At either end of a toy's battery pack, one of these joins an AAA cell to a lead and carries up to 0.8 A; the pack takes two, so 200,000 are made a year. It slides down the end wall of a plastic bay, measured from the bay's ceiling. The groove is 8.6 mm wide and 0.45 mm deep, behind rails 6.2 mm apart whose fronts stand 1.45 mm from the wall, and the bay is 10.8 mm deep. The cell's axis lies 5.4 mm from the ceiling. Its plus pip is 3.7 mm across; on the other copy a coil spring with a 4.6 mm inside diameter is soldered on instead. Either pushes with about 4 N. The 1.2 mm ceiling has a 3.2 × 1.0 mm slot, above which the lead is soldered.

The end wall backs the plate against 4 N, so it needs no spring of its own and can be plain steel strip, 0.4 mm thick. Nickel plating keeps the contact bright and takes solder. A press embosses and blanks it at this volume, and leaves the tag straight: already bent as in the model, it would not pass the slot.

The plate is 8.4 mm wide and 9 mm long, an easy slide in the groove. A boss 0.6 mm high reaches between the rails to meet the plus pip. It ends 0.45 mm behind their fronts, so the flat end of a reversed cell rests on the rails and makes no contact. The boss is 3.8 mm wide at its base, so it also centres the coil spring on the other copy.

A 3 mm tag passes the ceiling's slot and is bent flat on top. That locks the plate in and gives the lead a 2 mm landing.

The model, in CadQuery:

```python
"""Terminal contact."""

import cadquery as cq

CELL_Z = 5.4
TRAY_H = 12
TRAY_WALL = 1.2
BAY_H = TRAY_H - TRAY_WALL
STRIP_T, PLATE_W, PLATE_H, PLATE_BOSS_D, PLATE_BOSS_H = 0.4, 8.4, 9, 2.6, 0.6
TAG_W = 3
TAG_L = 2
TAG_R = 0.4

bend_r = TAG_R + STRIP_T
tag_top = bend_r + TAG_L

plate = cq.Workplane("XY").box(PLATE_W, PLATE_H, STRIP_T, centered=(True, False, False))

tag = (
    cq.Workplane("YZ")
    .moveTo(0, 0)
    .lineTo(TAG_R - TRAY_WALL, 0)
    .tangentArcPoint((-bend_r, bend_r))
    .lineTo(-TRAY_WALL - STRIP_T, tag_top)
    .lineTo(-TRAY_WALL, tag_top)
    .lineTo(-TRAY_WALL, bend_r)
    .tangentArcPoint((TAG_R, -TAG_R))
    .lineTo(0, STRIP_T)
    .close()
    .extrude(TAG_W / 2, both=True)
)

# A 45 degree boss, pressed through from a matching recess underneath
boss = cq.Workplane(
    obj=cq.Solid.makeCone(
        PLATE_BOSS_D / 2 + PLATE_BOSS_H,
        PLATE_BOSS_D / 2,
        PLATE_BOSS_H,
        pnt=cq.Vector(0, BAY_H - CELL_Z, 0),
    )
)

result = plate.union(boss.translate((0, 0, STRIP_T))).cut(boss).union(tag)
```
